Each folding arm of a drone turns by hand on one of these, through up to 121°. It stands between two plates, 1.5 mm thick and 42.7 mm apart, which have a 3.1 mm hole on its axis. The arm's bore is 6.0 mm in diameter and about 36 mm long. Springs under the arm try to push the plates apart with 500 N at this place, and the post must hold them together. In flight the arm's motors lift with 43 N at 187 mm from the axis. The joint is open to dust and damp grass. At four a craft, that makes 1,200 a year.

The post is bearing, spacer and tie at once. It is turned from 303 stainless bar, which needs no coating that the arm would wear through.

Its diameter is 5.96 mm. The 0.04 of play over a 36 mm bore lets the motors move by 0.04 / 36 x 187 = 0.2 mm. The springs press the arm up against a washer 18 mm across, which takes up this play as far as 500 x 9 / (187 - 9) = 25 N of lift. At the full 43 N the arm tips by those 0.2 mm and leans on the post, with (43 x 187 - 543 x 9) / 36 = 88 N at each end of the bore. These ends lie within 5 mm of the plates, so the post, with 19.4 mm³ of section modulus round the thread, is bent by only 88 x 5 / 19.4 = 23 MPa. Its length of 42.7 mm sets the plates' distance, and with it the springs' force.

Both ends are tapped M3, 7.5 mm deep, for a screw through each plate. The springs' 500 N stress an M3 screw to 500 / 5.03 = 99 MPa. The metal left round the thread has 20.8 mm², so it sees 24 MPa. Edges are broken by 0.3, so that the post enters the bore without scoring it.

The model, in FreeCAD:

```python
"""Pivot post."""

import FreeCAD as App
import Part
from FreeCAD import Vector

PITCH = {2: 0.4, 2.5: 0.45, 3: 0.5, 4: 0.7, 8: 0.75}
M3_DEPTH = 7.5
EDGE = 0.3
ARM_H = 40
WASHER_T = 1
ARM_FLOAT = 0.7
GAP = ARM_H + 2 * WASHER_T + ARM_FLOAT
PIVOT_D = 6
PIVOT_PLAY = 0.04


def tapped(d, depth):
    """What drill and tap take out of a blind hole, from z = 0 down."""
    core, end = (d - PITCH[d]) / 2, depth + 2 * PITCH[d]
    thread = Part.makeCylinder(d / 2, depth, Vector(0, 0, -depth))
    drill = Part.makeCylinder(core, end - depth, Vector(0, 0, -end))
    tip = Part.makeCone(core, 0, 0.6 * core, Vector(0, 0, -end), Vector(0, 0, -1))
    return thread.multiFuse([drill, tip]).removeSplitter()


d = PIVOT_D - PIVOT_PLAY
length = GAP

part = Part.makeCylinder(d / 2, length)
part = part.makeChamfer(EDGE, [e for e in part.Edges if isinstance(e.Curve, Part.Circle)])
hole = tapped(3, M3_DEPTH)
part = part.cut(hole.rotated(Vector(0, 0, 0), Vector(1, 0, 0), 180))
part = part.cut(hole.translated(Vector(0, 0, length)))

result = part
Part.show(result)
```
